- A Ø12 shaft in a robot's wrist runs in two 6901 ball bearings (12 × 24 × 6 mm). This part keeps their inner rings apart.
- Datum: the shaft's shoulder, against which the first inner ring sits. That ring ends at 6 mm and the second begins at 25 mm.
- The outer rings sit against both sides of a fixed shoulder in the housing, which also spans 6 to 25 mm. Its bore is Ø21.
- The inner rings' side faces reach out to about Ø15.8.
- One M5 screw at the shaft's end clamps the whole stack with up to 7 kN.
- The shaft turns both ways at up to 4,200 rpm, in gear grease.
- 400 are needed a year.

Length is what matters here. The outer rings stand 19 mm apart on their shoulder, so the inner rings must too. A shorter spacer would let the screw load the balls against each other; a longer one would push the outer rings off their shoulder. I make it a plain sleeve, 19 mm long, with its ends ground to length. The ±0.2 mm usual for turned parts is too coarse: a short spacer could put much of the screw's 7 kN on bearings rated for about 1.5 kN at rest. So the drawing calls for both ends ground parallel, and a length within 0.02 mm of the measured width of the housing's shoulder. The sleeve is turned 0.5 mm too long to leave stock for this, and once ground it stays with its own housing.

The bore is 12.1 mm, so it slides over the shaft and leaves the centring to the bearings. The outside is 15 mm. That stays within the inner rings' faces and clears the fixed bore by 3 mm all round.

The ring section is π/4 × (15² − 12.1²) = 62 mm², so 7 kN gives 113 MPa, which is light work for steel. Free-cutting bar turns and drills quickly, and blackening is enough protection in grease. The ends are ground last and stay bare, but the inner rings cover them.

CAD program (CadQuery, mm):

```python
"""Long spacer. z = 0 is its end against the first inner ring, 6 mm from the shaft's shoulder."""

import cadquery as cq

BEARINGS = {"6901": (12, 24, 6)}  # bore, outside, width
BEVEL_SHOULDER = 22
BEVEL_SHAFT = 12
BEVEL_COLLAR = 15
BEARINGS_END = 53  # the second ring's far face; like BEVEL_SHOULDER, it counts from a point on the axis 22 mm before the shaft's shoulder


def sleeve(bore, outside, long):
    return cq.Workplane("XY").circle(outside / 2).circle(bore / 2).extrude(long)


long = BEARINGS_END - BEVEL_SHOULDER - 2 * BEARINGS["6901"][2]  # nominal: both ends are ground parallel, within 0.02 of the measured width of the housing's shoulder

result = sleeve(BEVEL_SHAFT + 0.1, BEVEL_COLLAR, long)
```
